The lid actuator of a delivery robot hangs by its foot from two sheet hangers, and its thrust makes them swing. We need a prop between foot and rear wall, 50 a year. Datum: the foot's pin, 6 mm thick and level, parallel to the wall. The wall's inside lies 69.5 mm behind it, leans 1.2° and curves to about 530 mm radius. On the pin sit the actuator's 20 mm lug in the middle and the hangers, with 38 mm between their inner faces. The actuator's body begins 12 mm above the pin and reaches 17 mm toward the wall; as the lid opens, it leans up to 7.7° that way. The actuator slips at 450 N, which puts about 170 N on the prop, toward the wall or away from it. The pin's height varies by a few millimetres from robot to robot. The prop goes in last, from below. The wall is 3 mm plastic and should get no holes.

Since the pin's height varies but its distance from the wall must be held, the prop grips it in upright slots. They are 6.4 mm wide and open at the top, so the part slides up over the pin from below and has 4 mm of float before the slots bottom. It must not be glued there: with the lid fully open, the edge of the actuator's body comes down to 12 × cos 7.7° - 17 × sin 7.7° = 9.6 mm above the pin. The prop's top stands at 7.6 mm there as drawn, which leaves 2 mm, but 4 mm higher it would be struck. So, with the lid shut, push the prop up until it stops, then draw it back 4 mm before the glue sets. Pushed or pulled, the pin bears on one flank or the other.

Two cheeks, 8.4 mm thick, fill the space between lug and hangers with 0.3 mm of play on each side. At 170 N the pin presses on them with 170 / (6 × 16.8) = 1.7 MPa, easy for PA12.

Toward the wall the body widens to a pad, 120 x 50 mm, curved to match. The glue then sees about 0.03 MPa, and the thin wall isn't loaded at one point. Fork, taper and curved pad in one piece suit powder printing at fifty a year.

The part in CadQuery (millimetres):

```python
"""Foot strut. Props the actuator's foot on the rear wall of the robot's tub, so that the thrust doesn't swing the hangers. Its open slots allow for the pin's varying height.

The origin is on the wall's outside, level with the pin: x runs along the wall, y up it and z out of it. The pin's axis lies at y = -1.5, z = -72.5."""

import math
import cadquery as cq

CORNER_X, CORNER_Y, CORNER_R, BOW = 167, 250, 95, 33  # centres of the corners; how far the ends bow out beyond them
TUB_TOP = 702
CREASE_Z = 372
SKIN = 3
DRAFT = 1.2
BOND = 0.1
CAMERA_Z = 662
PIN_GRIP = 44
FOOT_Y = 300
FOOT_Z = 440
LUG_W = 20
HANGER_T = 3
STRUT_W, STRUT_PAD_H, STRUT_PAD_T, STRUT_R, STRUT_FLOAT, STRUT_PLAY = 120, 50, 11, 9, 4, 0.3


def sin(degrees):
    return math.sin(math.radians(degrees))


def cos(degrees):
    return math.cos(math.radians(degrees))


def tan(degrees):
    return math.tan(math.radians(degrees))


def bow_radius():
    return (CORNER_X**2 + BOW**2) / (2 * BOW) + CORNER_R


def wall_at(z):
    """How far the tub's outside lies out from its plan at a height."""
    return -(TUB_TOP - max(z, CREASE_Z)) * tan(DRAFT) - max(CREASE_Z - z, 0)


def wall_pad(radius, length, height, depth):
    """The section of a block that lies against the inside of the tub's wall, where the plan has that radius."""
    inside = radius + wall_at(CAMERA_Z) - SKIN - BOND
    end = math.sqrt(inside**2 - length**2 / 4) - inside - SKIN - BOND
    return (
        cq.Workplane("XZ", origin=(0, height / 2, 0))
        .moveTo(-length / 2, end)
        .threePointArc((0, -SKIN - BOND), (length / 2, end))
        .lineTo(length / 2, -depth)
        .lineTo(-length / 2, -depth)
        .close()
    )


PIN_HOLE = 6.2

reach = FOOT_Y - (CORNER_Y + BOW + CORNER_R + wall_at(FOOT_Z))
pin_y, pin_z = reach * sin(DRAFT), reach * cos(DRAFT)
x, back = PIN_GRIP / 2 - HANGER_T - STRUT_PLAY, -STRUT_PAD_T + 1
half = [(x, pin_z - STRUT_R), (x, pin_z + 2 * STRUT_R), (STRUT_W / 2 - 10, back)]

pad = wall_pad(bow_radius(), STRUT_W, STRUT_PAD_H, STRUT_PAD_T).extrude(STRUT_PAD_H)
arms = (
    cq.Workplane("XZ", origin=(0, pin_y + STRUT_R - 1, 0))
    .polyline(half + [(-u, v) for u, v in half[::-1]])
    .close()
    .extrude(2 * STRUT_R + STRUT_FLOAT - 1)
)
lug_gap = cq.Workplane("XY", origin=(0, pin_y, pin_z)).box(LUG_W + 2 * STRUT_PLAY, 4 * STRUT_R, 3 * STRUT_R)
pin_slots = (
    cq.Workplane("YZ", origin=(0, pin_y, pin_z))
    .center(STRUT_R - STRUT_FLOAT, 0)
    .slot2D(2 * STRUT_R + PIN_HOLE + 0.2, PIN_HOLE + 0.2)
    .extrude(x, both=True)
)

result = pad.union(arms).cut(lug_gap).cut(pin_slots)
```
